- Joins a carousel disc for culture plates to its upright shaft, carries it and turns with it.
- Datum: the disc's underside and the shaft's axis.
- Shaft: 15.875 mm diameter. A flat-bottomed notch, 6.5 mm high, is centred 16 mm below the datum; its floor lies 6.5 mm from the axis.
- Disc: 3 mm aluminium, 595 mm across, with three 4.5 mm holes on a 23 mm radius.
- Load: 135 N down, often with plates on one side only. The rim should not tip by more than 2 mm from play on the shaft.
- Below the datum 26 mm is free; stud ends lie under that.
- The hub must come off the shaft with hand tools. Warm, damp gas to 60 °C.
- 200 a year, two per chamber.

Tipping sets the length. A 16 mm bore has 0.125 mm of play on the shaft; over 24 mm of length that lets the rim, 298 mm out, move 0.125/24 x 298 = 1.6 mm. A bore only 12 mm long would double it. The 24 mm also fits the free height.

A flange, 62 mm across and 8 mm thick, lies under the disc. Three M4 threads on the 23 mm radius leave 6 mm of metal outside them, and screws go in from above.

The 32 mm boss leaves 8 mm of wall for one M6 set screw, 16 mm down. Its end stands in the shaft's notch, so it sets the height, carries the load and drives the disc. At 135 N over 20 mm² it sees 7 MPa.

The shape is round, so I turn it from 6061-T6 bar and drill the four threaded holes in a jig.

The part in FreeCAD (millimetres):

```python
"""Carousel hub."""

import math

import FreeCAD as App
import Part
from FreeCAD import Vector

HUB_D, HUB_BOSS, HUB_FLANGE, HUB_H, HUB_BORE, HUB_CIRCLE, HUB_SCREW_Z = 62, 32, 8, 24, 16, 23, 16
HUB_HOLES = [
    Vector(HUB_CIRCLE * math.cos(math.radians(a)), HUB_CIRCLE * math.sin(math.radians(a)), 0)
    for a in (0, 120, 240)
]
HUB_SCREW = Vector(-HUB_BOSS / 2, 0, -HUB_SCREW_Z)


def pierce(shape, where, d, reach, axis):
    cutters = [Part.makeCylinder(d / 2, 2 * reach, p - axis * reach, axis) for p in where]
    return shape.cut(cutters)


flange = Part.makeCylinder(HUB_D / 2, HUB_FLANGE, Vector(0, 0, -HUB_FLANGE))
boss = Part.makeCylinder(HUB_BOSS / 2, HUB_H, Vector(0, 0, -HUB_H))
hub = flange.fuse(boss).removeSplitter()
hub = pierce(hub, [Vector(0, 0, 0)], HUB_BORE, HUB_H + 1, Vector(0, 0, 1))
hub = pierce(hub, HUB_HOLES, 4, HUB_FLANGE + 1, Vector(0, 0, 1))  # M4
hub = pierce(hub, [HUB_SCREW], 6, 10, Vector(1, 0, 0))  # M6

result = hub
Part.show(result)
```
